Each of the five blades in a fan wheel is a hollow aerofoil. The liner is the skin on the side nearer the axis, and closes the blade.
- Outer skin: 1.2 mm aluminium 5083, with the nose formed on it. The liner meets it edge to edge behind the nose and face to face at the tail, 160 mm apart in a straight line. Between them the outer skin bulges up to 27 mm outward from that line.
- Discs: shroud in front and back plate behind, both aluminium 5083. The span between them is 137 mm at the tail and about 193 mm at the nose.
- The shroud is 2 mm thick and has one slot of 10 x 3 mm for the liner, 187 mm from the axis.
- The wheel turns at 2,750 rpm in damp air.
- Five per wheel, 20,000 a year.

The liner closes the blade and carries its own mass at speed. Made of 1.2 mm sheet it weighs about 80 g, so it pulls outward with 0.080 × 288² × 0.156 = 1.0 kN.

I curve it in a single arc of 330 mm radius, bowed outward by 10 mm. The pull then stretches the sheet instead of pressing it flat. About 17 mm stays clear inside the blade at its thickest place, so the two skins work as a deep hollow section.

A single radius can be rolled in one pass, after the outline has been blanked in a die. The volume of 20,000 a year suits that. Aluminium 5083 matches the outer skin and both discs, and all the seams are welds.

One tongue, 7 mm wide, goes through the shroud's slot and stands out 0.5 mm in front. The remaining edges are cut 0.3 to 0.6 mm short of the discs to leave a root gap for welding.

CAD program (build123d, mm):

```python
"""Blade liner, in the blade's own axes: the origin is at the tail, on the back plate's front face, and z runs along the span to the shroud.

SHROUD, BACK and BLADE_PLANE are given about the wheel's axis instead, with z running to the rear.
"""

from functools import cache
from build123d import *

BLADE_T = 1.2
SHROUD_T = 2
WHEEL_BORE = 178
BACK_Z = 272
SEAT_Z = 282
SHROUD = [(142, 79.5), (142, 117), (230, 141)], [48]
BACK = [(WHEEL_BORE / 2, SEAT_Z), (125, SEAT_Z), (141, BACK_Z), (208, BACK_Z), (232, 284)], [12, 12, 45]
FOIL, FOIL_FLAT = [(330, -28), (3.6, 150), (60, 32), (185, 42)], 2  # hollow aerofoil from its tail: radius, angle
BLADE_PLANE = Plane((95, -164.5, BACK_Z), z_dir=(0.065, -0.21, -1), x_dir=(1, 0, 0.065)).location * Rot(0, 0, -65)
TONGUES = (58, 277, 333)
TONGUE_W = 7
UP = (Align.CENTER, Align.CENTER, Align.MIN)


def meridian(profile):
    with BuildLine() as line:
        FilletPolyline(*profile[0], radius=profile[1])
    return line.wire()


@cache
def aerofoil():
    """The middle line of the blade's skin."""
    at, way = Vector(0, 0), Vector(1, 0)
    with BuildLine() as line:
        for radius, angle in FOIL:
            arc = JernArc(at, way, radius, angle)
            way = arc % 1
            at = Line(arc @ 1, arc @ 1 + way * FOIL_FLAT) @ 1
    return line.wire()


@cache
def passage(front, back):
    """The room between shroud and back plate, less a gap at each."""
    lines = [meridian(SHROUD).offset_2d(abs(front), side=Side.LEFT if front > 0 else Side.RIGHT, closed=False),
             meridian(BACK).offset_2d(back, side=Side.RIGHT, closed=False)]
    with BuildPart() as part:
        with BuildSketch(Plane.XZ):
            with BuildLine():
                add(lines)
                for ends in zip(*(sorted((line @ 0, line @ 1), key=lambda p: p.X) for line in lines)):
                    Line(*ends)
            make_face()
        revolve()
    return part.part


@cache
def tongue_places():
    """Where each tongue passes the shroud: x, y and the heading of the skin."""
    places = []
    for length in TONGUES:
        on = [BLADE_PLANE * Pos(aerofoil().position_at(length + step, PositionMode.LENGTH)) for step in (0, 1)]
        a, b = (min((p for p, _ in passage(-SHROUD_T / 2, 1).find_intersection_points(Axis(place))), key=lambda p: p.Z) for place in on)
        places.append((a.X, a.Y, Vector(b.X - a.X, b.Y - a.Y).get_signed_angle(Vector(1, 0))))
    return places


def skin_line(inner):
    """The inner skin is the aerofoil's first arc; the outer one has the nose."""
    edges = aerofoil().order_edges()
    return Wire(edges[:1] if inner else edges[1:])


@cache
def blade_skin(inner):
    with BuildPart() as room:
        with Locations(*[(x, y) for x, y, _ in tongue_places()]):
            Cylinder(TONGUE_W / 2, BACK_Z, align=UP)
        add(passage(-SHROUD_T - 0.5, 1), mode=Mode.INTERSECT)
        add(passage(0.55, 0.3))  # root gaps for the square-cut edges
    skin = Pos(0, 0, -50) * Shell.extrude(skin_line(inner), (0, 0, 300))
    return Shell((skin & BLADE_PLANE.inverse() * room.part).faces())


inner = True

with BuildPart() as part:
    for side in (1, -1):
        add(Solid.thicken(blade_skin(inner), side * BLADE_T / 2))

result = part.part
```
